- One wall of a cargo drone's six-sided hull, through which the cargo is loaded. 10 a year.
- Datum: hull centre, at the deck's underside. The wall's outside is 638 mm out at the top and 545 mm out at the floor, 362 mm below.
- Equal walls adjoin at 120 degrees; walls and floor are welded together.
- The deck rests on the wall's top and is held by M5 screws 600 mm out, at 0, ±120 and ±240 mm along the wall.
- At the anticlockwise corner, seen from above, a 2.5 mm cleat rises past the deck, 693 to 715 mm out along the corner's line.
- A crate 400 mm wide and 200 mm high must pass level, above rails 30 mm high. Deck joists reach 85 mm down.
- A removable cover closes the way in and hangs on four M5 screws.
- In a 3 g landing the wall carries about 300 N in its plane. Outdoors.

A crate has to pass through a wall that also carries load, so the opening must leave a closed frame around it. I cut it 480 x 230 mm with 30 mm corners, centred 205 mm down the slope. On the 14.4 degree lean that gives 223 mm of upright height. At least 80 mm of sheet remains on each side and 54 mm below.

The panel is 1 mm 5052, laser-cut and folded once. This alloy folds and welds well. The top flange turns in 50 mm to carry the deck's five screws. Its ends are mitred to meet the neighbours, and one end is notched for the cleat.

Two tabs, 30 mm wide, locate the wall in the floor for welding. Four holes beside the opening take clinch nuts for the cover. The flange's five nut holes are drilled after welding, because the weld would pull them out of line.

The model, in build123d:

```python
"""Hatch panel. x runs from the hull's centre out through the wall; z = 0 is the ground, and the deck's underside is at z = 862."""

from math import atan, cos, degrees, radians, sin, tan
from build123d import *

ROTORS = 6
HALF_BAY = 180 / ROTORS
DECK_Z = 862
DECK_SCREW_X, DECK_SCREW_Y = 600, (-240, -120, 0, 120, 240)
HULL_TOP_A, HULL_FOOT_A, HULL_Z, HULL_T, HULL_FLANGE = 638, 545, 500, 1, 50
HULL_TABS, HULL_TAB = (-200, 200), (30, 0.9)  # locate each wall in the floor for welding
CLEAT_NOTCH = (11, 8)  # from the bend of the hull's flange to the notch that passes a cleat, and its depth
HATCH = (480, 230)
HATCH_LAP = 40
HATCH_DOWN = 205
FROM_EDGE = (Align.CENTER, Align.MIN)
CLINCH_HOLE = {3: 4.2, 5: 6.4}
SIDES = (1, -1)


def setback(angle, radius, t):
    """From the outer corner of a fold to the start of its radius."""
    return (radius + t) * tan(radians(abs(angle)) / 2)


def fold(plane, middle, way, width, angle, radius, t):
    """Adds a bend to the sheet that lies on plane, along the edge through middle, leaving it towards way.
    Returns the plane of the flange beyond, with y pointing away from the bend."""
    edge = plane.location * Pos(*middle) * Rot(0, 0, way - 90)
    pivot = t + radius if angle > 0 else -radius
    with BuildSketch(Plane(edge * Rot(90, 0, 0))) as section:
        Rectangle(width, t, align=FROM_EDGE)
    revolve(section.sketch, Axis((0, 0, pivot), (1 if angle > 0 else -1, 0, 0)).located(edge), abs(angle))
    return Plane(edge * Pos(0, 0, pivot) * Rot(angle, 0, 0) * Pos(0, 0, -pivot))


HULL_LEAN = degrees(atan((HULL_TOP_A - HULL_FOOT_A) / (DECK_Z - HULL_Z)))
HULL_FACE = Plane((HULL_TOP_A, 0, DECK_Z), x_dir=(0, 1, 0), z_dir=(-cos(radians(HULL_LEAN)), 0, sin(radians(HULL_LEAN))))  # outside; y runs down it
HATCH_SCREWS = [(i * (HATCH[0] + HATCH_LAP) / 2, HATCH_DOWN + k * (HATCH[1] / 2 - HATCH_LAP)) for i in SIDES for k in SIDES]
hatch = True
holes = [(HATCH_SCREWS, CLINCH_HOLE[5])]

t, angle = HULL_T, 90 + HULL_LEAN
back, length = setback(angle, t, t), (DECK_Z - HULL_Z - 0.05) / cos(radians(HULL_LEAN))

def half(y):
    return (HULL_TOP_A - y * sin(radians(HULL_LEAN)) - t) * tan(radians(HALF_BAY)) - 0.03

flange = half(back) - 1.2
with BuildPart() as panel:
    with BuildSketch(HULL_FACE):
        Polygon((flange, back), (flange, back + 2), (half(back + 2), back + 2), (half(length), length), (-half(length), length), (-half(back + 2), back + 2), (-flange, back + 2), (-flange, back), align=None)
        with Locations(*[(x, length) for x in HULL_TABS]):
            Rectangle(HULL_TAB[0], 2 * HULL_TAB[1])
        if hatch:
            with Locations((0, HATCH_DOWN)):
                RectangleRounded(*HATCH, 30, mode=Mode.SUBTRACT)
        for places, d in holes:
            with Locations(*places):
                Circle(d / 2, mode=Mode.SUBTRACT)
    extrude(amount=t)
    with BuildSketch(fold(HULL_FACE, (0, back), -90, 2 * flange, angle, t, t)):
        wide, (start, deep) = HULL_FLANGE - back, CLEAT_NOTCH
        notch, narrow = (flange - y * tan(radians(HALF_BAY)) for y in (start, wide))
        Polygon((-flange, 0), (flange, 0), (narrow, wide), (deep - narrow, wide), (deep - notch, start), (-notch, start), align=None)
        with Locations(*[(y, HULL_TOP_A - back - DECK_SCREW_X) for y in DECK_SCREW_Y]):
            Circle(CLINCH_HOLE[5] / 2, mode=Mode.SUBTRACT)  # drilled from the deck's holes once the hull is welded
    extrude(amount=t)

result = panel.part
```
